- In a prosthetic leg's turning joint, this piece locks a rotating flange to its housing in one position.
- Datum: the joint's axis, and the housing's face on which the flange runs.
- Housing: a radial slot 6.0 mm wide and 9.3 mm deep below that face. Its outer end is at radius 20.3 mm, and the two upright corners there have a radius of 1.6 mm.
- Flange: a hollow of radius 16.3 mm, 2.7 mm deep above the face. One notch leads outward from it, 5.81 mm wide at radius 16.3 and narrowing by 5° a side. It is as deep as the hollow, and its upper corners have a radius of 0.76 mm.
- A push button with an M3 × 0.5 stem lies on a radial line 5.7 mm below the face. Its shoulder sits at radius 18.9 mm when locked. It moves 3.4 mm inward to release, and a spring returns it with 3.5 to 8 N.
- Torque when locked: 20 N m, without play.
- 1,500 needed yearly.

20 N m at a mean radius of 17.6 mm is 1.1 kN, carried on a flank of about 2.6 × 1.9 mm. That is some 230 MPa on a sliding face, so the wedge is hardened 420 stainless, milled and then ground.

The body is 5.97 mm wide in the 6.0 mm slot, 3.5 mm thick and 9.1 mm high. It stops 0.1 mm under the running face. The head rises 1.9 mm above that face and clears the hollow's roof by 0.8 mm.

The head narrows outward by 5° a side, like the notch, so the spring draws it in until there is no play in the notch. The flank load tries to push it back with 1,100 × tan 5° = 96 N. Friction at 0.1 holds about 110 N on the flank and as much on the slot's wall, 220 N in all, and the spring adds to that.

As drawn, the lock isn't wholly without play. The body's 0.03 mm in the slot lets the joint turn by 0.03 / 17.6 rad, or 0.1°. Each body must be ground to its own slot, with 0.01 mm of play at most; that still leaves 0.03°.

The body's two upright outer edges have chamfers of 0.5 mm, up to the head. Sharp edges meet the slot's rounded corners only 0.02 mm beyond the locked place, and then the spring can't take up a notch that is more than 0.003 mm too wide. With the chamfers, a body with 0.01 mm of play can draw in 0.4 mm beyond that place, which takes up a notch 0.07 mm too wide.

Pushed in 3.4 mm, its outer face is at radius 15.5 mm, inside the hollow, and the flange turns freely. The M3 thread goes right through.

The part in CadQuery (millimetres):

```python
"""Lock wedge. The button's spring draws its tapered head into the notch until it has no play.
The origin lies on the joint's axis, 36.2 mm below the face on which the flange runs; x points outward along the button, and z toward the flange."""

import math
import cadquery as cq

ROTATOR_FLOOR = 36.2
LOCK_Z = 30.5
WEDGE_IN, WEDGE_OUT, WEDGE_W, WEDGE_LOW, WEDGE_TAPER, WEDGE_PLAY = 15.4, 18.9, 6, 27, 5, 0.03


def tand(a):
    return math.tan(math.radians(a))


def mirrored(points):
    """An outline and its mirror image across the u axis, as one."""
    return points + [(u, -v) for u, v in points[::-1]]


BUTTON_THREAD_D = 3


def wedge_plan(start, end):
    """The taper of the lock's wedge and of its notch, between two radii."""
    return mirrored([(r, (WEDGE_W - WEDGE_PLAY) / 2 - (r - WEDGE_IN) * tand(WEDGE_TAPER)) for r in (end, start)])


WEDGE_HEAD = 2
WEDGE_CHAMFER = 0.5  # clears the slot's rounded corners, so that the spring can draw the wedge further in
WEDGE_TOP = ROTATOR_FLOOR - 0.1 + WEDGE_HEAD

head = (
    cq.Workplane("XY")
    .workplane(offset=WEDGE_TOP)
    .polyline(wedge_plan(WEDGE_IN, WEDGE_OUT))
    .close()
    .extrude(-WEDGE_HEAD)
)

thread = (
    cq.Workplane("YZ", origin=(WEDGE_IN, 0, LOCK_Z))
    .circle(BUTTON_THREAD_D / 2)
    .extrude(WEDGE_OUT - WEDGE_IN)
)

result = (
    cq.Workplane("XY", origin=(WEDGE_IN, 0, WEDGE_LOW))
    .box(
        WEDGE_OUT - WEDGE_IN,
        WEDGE_W - WEDGE_PLAY,
        ROTATOR_FLOOR - 0.1 - WEDGE_LOW,
        centered=(False, True, False),
    )
    .edges("|Z and >X")
    .chamfer(WEDGE_CHAMFER)  # before the head is added, which keeps its full flanks
    .union(head)
    .cut(thread)
)
```
